Design the side plate for the lower end of a loader arm. Two of them, 88.9 mm apart, carry the bucket's pivot and tie the arm to the cross tubes.

Positions are back and up from the toe pin, in mm:
- toe pin sleeve, 66.675 diameter: 0, 0
- rocker pin sleeve, same size: 115, 180
- small cross tube, 88.9: 227, 214
- large cross tube, 177.8: 361, 614.5
- M16 bolt of the parking stand: 415, 320
- arm's end, 197 deep: centre 218, 313; the arm runs up and back from there at 64.6°

At full rollback a flat stop lands 55 mm from the toe pin, on a face that looks forward and 26° up. At full dump a 25.4 mm square bar arrives, centred at 144.5, 8.3, with its top face rising 27.5° to the rear. A 50.8 mm cross tube that joins the bucket's cheeks then stands centred at 112.5, -27, and must not touch the plate.

The toe pin carries 94 kN per arm with the bucket level. The bucket's cheeks pass 59.75 mm from the arm's middle. Yearly need: 800.

One plate joins everything, so its holes set the pins and tubes true to each other before welding. It is laser-cut from 12.7 mm S355, which leaves 2.6 mm to the passing cheeks.

Round the toe pin the outline has a 55 mm radius. That leaves 21.5 mm of plate beside the sleeve's hole. At 47 kN per plate the stress is 47,000 / (2 × 21.5 × 12.7) = 86 MPa.

The front edge runs straight from that radius, so the rollback stop lands flat. The dump bar's face comes 47 mm from the pin, inside the lower edge, so a notch is cut there to give it a flat seat. The cheeks' cross tube would run 8 mm into the same edge, so the notch reaches forward past it too, and clears it by 3.8 mm.

Higher up, the plate laps onto the arm and surrounds the large tube with 21 to 33 mm of steel. Hollows between the lobes save weight. Holes are 0.3 mm over their tubes and sleeves. There is also a 13.5 mm hole and a 20 mm wide slot.

CAD program (CadQuery, mm):

```python
"""Toe plate."""

import math
import cadquery as cq


def polar(length, angle):
    return cq.Vector(length * math.cos(math.radians(angle)), length * math.sin(math.radians(angle)))


def slope(a, b):
    return math.degrees(math.atan2(b.y - a.y, b.x - a.x))


HEAVY = 12.7
GAP = 0.3  # round a bar that is welded into a cut hole
ROCKER_PIN, TOE_PIN = cq.Vector(1170, 675), cq.Vector(1055, 495)
SLEEVE_D = 66.675
CLEAR = {8: 9, 10: 11, 12: 13.5, 16: 16.5}  # holes for screws and clevis pins
CROOK = cq.Vector(2123, 2080)
FRONT_SLOPE = 244.6
FRONT_DEPTH = 445
FRONT_START = CROOK + polar(FRONT_DEPTH / 2, FRONT_SLOPE - 90)
BIG_TUBE_AT, BIG_TUBE_D, SMALL_TUBE_D = 1180, 177.8, 88.9
BIG_TUBE, SMALL_TUBE = FRONT_START + polar(BIG_TUBE_AT, FRONT_SLOPE), cq.Vector(1282, 709)
TOE_R, TOE_NOTCH, TOE_NOTCH_W = 55, ((1145, 478), (1243, 529)), 20
STAND_BOLT = cq.Vector(1470, 815)


def belt(*lobes):
    """The outline that runs anticlockwise round (centre, radius) lobes; a negative radius is a hollow."""
    spans = []
    for (p, r), (q, s) in zip(lobes, lobes[1:] + lobes[:1]):
        p, q = cq.Vector(p), cq.Vector(q)
        out = polar(1, slope(p, q) - math.degrees(math.acos((r - s) / (q - p).Length)))
        spans.append((p + out * r, q + out * s))
    start = spans[0][0]
    outline = cq.Workplane("XY").moveTo(start.x, start.y)
    for (_, b), (c, _) in zip(spans, spans[1:] + spans[:1]):
        outline = outline.lineTo(b.x, b.y).tangentArcPoint(c, relative=False)
    return outline.close()


def slot(a, b, width):
    return belt((a, width / 2), (b, width / 2))


def plate(shape, t, datum, holes=(), windows=()):
    """An outline with its (centre, diameter) holes and windows, about its middle plane and its datum."""
    part = shape.extrude(t / 2, both=True)
    for centre, d in holes:
        x, y, _ = cq.Vector(centre).toTuple()
        part = part.cut(cq.Workplane("XY").moveTo(x, y).circle(d / 2).extrude(t, both=True))
    for window in windows:
        part = part.cut(window.extrude(t, both=True))
    return part.translate(datum * -1)


shape = belt((TOE_PIN, TOE_R), ((1245, 590), 60), ((1495, 660), -120), (STAND_BOLT, 32), ((1458, 897), -32), (BIG_TUBE, 122),
             ((1507, 1305), 50), (BIG_TUBE, 110), ((1150, 1025), -165), ((1235, 760), 100))
holes = [(TOE_PIN, SLEEVE_D + GAP), (ROCKER_PIN, SLEEVE_D + GAP), (BIG_TUBE, BIG_TUBE_D + GAP), (SMALL_TUBE, SMALL_TUBE_D + GAP),
         (STAND_BOLT, CLEAR[16]), ((1476, 1227), CLEAR[12])]

result = plate(shape, HEAVY, TOE_PIN, holes, [slot((1310, 874), (1374, 878), 20), slot(*TOE_NOTCH, TOE_NOTCH_W)])
```
